This lid closes a 28 mm air cylinder and stops its piston. Datum: bore centre on the seat, z up.

- Sits in a recess 35 mm wide and 5 mm deep, open at both ends of its 36 mm length (y); an adapter plate lies on top at z 5.
- Four M3 button-head screws at (±9, ±15), heads 5.7 x 1.65 mm.
- The 27.8 mm piston lands at z 0; its central screw stands 3.2 mm proud, 7.9 mm across.
- A 1.5 mm rubber gasket, 28 to 32.6 mm across with 6 mm ears at the air drillings and a 5 mm tab round the pin, needs 0.3 mm of squeeze.
- Air from 2 mm drillings at (14, ±10) must reach the piston; those at (-14, ±10) stay separate.
- M3 air ports on top at (±14, -10).
- A 2 mm pin at (-14, 14.5) fixes which way round it goes.
- 8 bar: 493 N. 3,000 a year.

The adapter plate must never rest on the lid, so it is 4.9 mm thick in a 5 mm recess. It is milled from 6061-T6 flat bar and anodised.

A pocket 1.2 mm deep takes the 1.5 mm gasket. Four corner feet meet the seat and fix the squeeze at 0.3 mm, however hard the screws are tightened. Inside the pocket a 27.9 mm land stays at full height as the piston's stop.

A 12 mm recess, 3.5 mm deep, clears the piston's screw by 0.3 mm. Two grooves, 2 mm wide, lead air into it from the drillings at +x. The screw heads sink into 2 mm pockets that run out to the edge. Each screw carries 493 / 4 = 123 N of air load. A shallow slit under one edge lets a screwdriver lift the lid for service.

CAD program (build123d, mm):

```python
"""Cylinder cover."""

from math import sqrt
from build123d import *

EDGE = 0.4  # edge chamfer
SINK = 0.3  # chamfer at the mouth of a hole
WIDTH = 36
RISER_X, RISER_Y, RISER = 14, 10, 2  # upright drillings in line with the hose-free ports
COVER_LENGTH, COVER_THICK = 34.8, 4.9
COVER_SCREW_X, COVER_SCREW_Y = 9, 15
COVER_HOLE, HEAD_POCKET, HEAD_POCKET_DEPTH = 3.4, 6.4, 2
PRY_LENGTH, PRY_HEIGHT, PRY_RADIUS = 16, 0.5, 5  # prying slit under the edge at -y
LAND_D, POCKET_D, POCKET_DEPTH = 27.9, 34.4, 1.2  # the piston's stop, and the gasket's pocket round it
FOOT_Y = 13.3  # the four corner feet begin here
DOME_D, DOME_HEIGHT, AIR_GROOVE_DEPTH = 12, 3.5, 1.5  # room for the piston screw's head
PIN_X, PIN_Y, PIN_D, PIN_LENGTH, PIN_OUT = -RISER_X, 14.5, 2, 5, 1.3  # ISO 8752 pin: cover and gasket go on one way only
GASKET_PLAY = 0.2
TAB_WIDTH = 5
SIDES = (1, -1)
THROUGH = 50


def corners(x, y):
    """The four places of a pattern that is symmetric both ways."""
    return [(x, y), (-x, y), (-x, -y), (x, -y)]


def mouth(point, outward):
    """The place of a hole: its middle on the face, and the way out of it."""
    return Plane(origin=point, z_dir=outward)


def sunk_hole(d, depth, sink=SINK):
    CounterSinkHole(d / 2, d / 2 + sink, depth, counter_sink_angle=90)


def air_grooves(width):
    """From the two drillings at +x to the middle of the cylinder."""
    for side in SIDES:
        SlotCenterPoint((RISER_X / 2, side * RISER_Y / 2), (RISER_X, side * RISER_Y), width)


def pin_tab(width):
    """From the drilling at (-14, 10), which ends under the gasket, to the pin."""
    SlotCenterPoint((PIN_X, (RISER_Y + PIN_Y) / 2), (PIN_X, PIN_Y), width)


def pry_ends():
    """The middles of the prying slit's round ends."""
    run_out = sqrt(PRY_HEIGHT * (2 * PRY_RADIUS - PRY_HEIGHT))
    return [(side * (PRY_LENGTH / 2 - run_out), -WIDTH / 2 + EDGE, PRY_HEIGHT - PRY_RADIUS) for side in SIDES]


with BuildPart() as cover:
    with BuildSketch():
        Rectangle(COVER_LENGTH, WIDTH)
        chamfer(vertices(), EDGE)
    extrude(amount=COVER_THICK)

    # Pockets for the screw heads, open to the edge
    with BuildSketch(Plane.XY.offset(COVER_THICK)):
        for x, y in corners(COVER_SCREW_X, WIDTH / 2):
            with Locations((x, y)):
                SlotCenterToCenter(WIDTH - 2 * COVER_SCREW_Y, HEAD_POCKET, rotation=90)
    extrude(amount=-HEAD_POCKET_DEPTH, mode=Mode.SUBTRACT)
    chamfer(cover.edges().group_by(Axis.Z)[-1], SINK)

    # Pocket for the gasket, walled by four feet that limit the squeeze and, at the ends, by the housing
    with BuildSketch():
        Circle(POCKET_D / 2)
        Rectangle(COVER_LENGTH, 2 * FOOT_Y)
        pin_tab(TAB_WIDTH + 2 * GASKET_PLAY)
        Circle(LAND_D / 2, mode=Mode.SUBTRACT)
    extrude(amount=POCKET_DEPTH, mode=Mode.SUBTRACT)
    with Locations(mouth((PIN_X, PIN_Y, 0), (0, 0, -1))):
        Hole(PIN_D / 2, PIN_LENGTH - PIN_OUT)

    # Prying slit
    x, y, z = pry_ends()[0]
    with BuildSketch(Plane.XZ.offset(-y)):
        with Locations((0, z)):
            SlotCenterToCenter(2 * x, 2 * PRY_RADIUS)
            Rectangle(THROUGH, THROUGH, align=(Align.CENTER, Align.MIN), mode=Mode.INTERSECT)
    revolve(axis=Axis((0, y, z), (1, 0, 0)), mode=Mode.SUBTRACT)

    # The air's way in
    with Locations(mouth((0, 0, 0), (0, 0, -1))):
        Hole(DOME_D / 2, DOME_HEIGHT)
    with BuildSketch():
        air_grooves(RISER)
    extrude(amount=AIR_GROOVE_DEPTH, mode=Mode.SUBTRACT)

    with Locations(*corners(COVER_SCREW_X, COVER_SCREW_Y)):
        Hole(COVER_HOLE / 2)
    with Locations(*[(side * RISER_X, -RISER_Y, COVER_THICK) for side in SIDES]):
        sunk_hole(3, COVER_THICK)

result = cover.part
```
